- Pump barrel of a hand dispenser: 10 mL must be displaced in a 51 mm stroke, and the leak past the piston must be a few µL per stroke.
- Datum: the flat floor it stands on. Its foot is pressed into a plastic seat 10 mm deep, 19.0 mm wide at the floor and 18.7 mm near the mouth.
- A screwed ring bears on its top end, 87 mm above the floor, outside 16.4 mm diameter.
- A surrounding guard leaves a 19.2 mm bore at its narrowest.
- The piston is ground glass, fitted individually. It is put in from above and has no other guide.
- Up to 1 bar inside; water, ethanol and bleach; 15 to 40 °C in use, 121 °C when sterilised.
- One per dispenser, 20,000 a year.

Ten millilitres in 51 mm needs 196 mm², so the bore is 15.8 mm. A leak of a few microlitres means a clearance of about a hundredth of a millimetre that survives heating. The cylinder is therefore borosilicate glass like the piston, so both grow alike.

It is cut from drawn tube, annealed, ground outside and honed inside. Drawn tube alone is not round enough for such a fit. The bore runs straight through with no step, so the hone can pass out at both ends.

The 19 mm outside fills the seat at the floor and is 0.3 mm tight at the seat's narrow end, which seals it. The wall is 1.6 mm; 1 bar stresses it by only 0.1 × 7.9 / 1.6 = 0.5 MPa.

Two lead-ins, 0.45 mm deep over 1.7 mm, help assembly. The one outside the foot brings it down to 18.1 mm, so it enters the 18.7 mm seat without shaving it. The one in the top of the bore guides the piston in.

The model, in build123d:

```python
"""Cylinder."""

from build123d import *

BORE, CYLINDER_D, CYLINDER_L = 15.8, 19, 87
LEAD_IN, LEAD_IN_L = 0.45, 1.7  # 15 degrees, on the piston's end and the cylinder's mouth and foot
CYLINDER_OUTSIDE = [(CYLINDER_D / 2 - LEAD_IN, 0), (CYLINDER_D / 2, LEAD_IN_L), (CYLINDER_D / 2, CYLINDER_L)]
CYLINDER_INSIDE = [(BORE / 2, 0), (BORE / 2, CYLINDER_L - LEAD_IN_L), (BORE / 2 + LEAD_IN, CYLINDER_L)]


def profile(points, plane=Plane.XZ):
    """A closed outline; a third number rounds that corner."""
    with BuildSketch() as outline:
        Polygon(*[p[:2] for p in points], align=None)
        for x, y, radius in (p for p in points if len(p) == 3):
            fillet(outline.vertices().sort_by_distance((x, y, 0))[0], radius)
    return plane * outline.face()


with BuildPart() as cylinder:
    revolve(profile(CYLINDER_OUTSIDE + CYLINDER_INSIDE[::-1]), Axis.Z)

result = cylinder.part
```
